Paper comes up through a chute in the printer's base and must reach the front of the platen without catching. Design the guide behind it.

Datum: the base's top is z = 0, and the paper's plane at the print line is y = 0, with y to the rear. The chute's mouth is 444 mm wide and runs from y = 8.9 to 23.1. The platen is a 30 mm roller with its centre at y = 15, z = 45; when opened it moves up and back. In front, a spring strip leans from y = 8.8 at the base to y = 3 at z = 29.5.

The base can take M4 screws at y = 44, at x = -180, 0 and 180. An optical sensor looks rearward through the paper's path and must see nothing when the paper runs out. Loads are a few newtons from a hand-fed edge. We build 1,500 printers a year.

Without a guide, a leading edge that leans back would run under the platen and up behind it. A single sloping wall prevents that.

I make it from 1 mm DC01 steel, laser cut and bent once. The foot lies on the base and has three 4.5 mm holes for the M4 screws. The wall rises from y = 24, just behind the chute's rear lip, so the rising edge meets no step. It leans forward to y = 8.5 at z = 29.5. There it leaves about 5.5 mm to the spring strip and about 1 mm to the closed platen, too little for the paper to stray into easily.

The guide is 444 mm wide, as wide as the chute, so a form's corners stay supported. It is powder coated matt black: bare steel could reflect the sensor's light and look like paper.

The part in CadQuery (millimetres):

```python
"""Inlet guide. Leads the paper from the chute to the front of the platen. It is matt black, so the paper sensor sees nothing on it."""

from math import atan2, cos, sin, tan
import cadquery as cq

SLOT_W = 444
INLET_LINE, INLET_SCREWS, THIN = [(8.5, 29.5), (24, 0), (52, 0)], [(x, 44) for x in (-180, 0, 180)], 1

# Bent sheet that lies to the left of the line; the inside radius is one thickness
start, corner, end = INLET_LINE
bend = atan2(start[1] - corner[1], corner[0] - start[0])
inner_corner = (corner[0] + THIN * tan(bend / 2), corner[1] + THIN)

guide = (
    cq.Workplane("YZ")
    .polyline([
        start,
        corner,
        end,
        (end[0], end[1] + THIN),
        inner_corner,
        (start[0] + THIN * sin(bend), start[1] + THIN * cos(bend)),
    ])
    .close()
    .extrude(SLOT_W / 2, both=True)
)
guide = guide.edges(cq.selectors.NearestToPointSelector((0, *corner))).fillet(2 * THIN)
guide = guide.edges(cq.selectors.NearestToPointSelector((0, *inner_corner))).fillet(THIN)

screw_holes = cq.Workplane("XY").pushPoints(INLET_SCREWS).circle(4.5 / 2).extrude(THIN)
guide = guide.cut(screw_holes)

result = guide
```
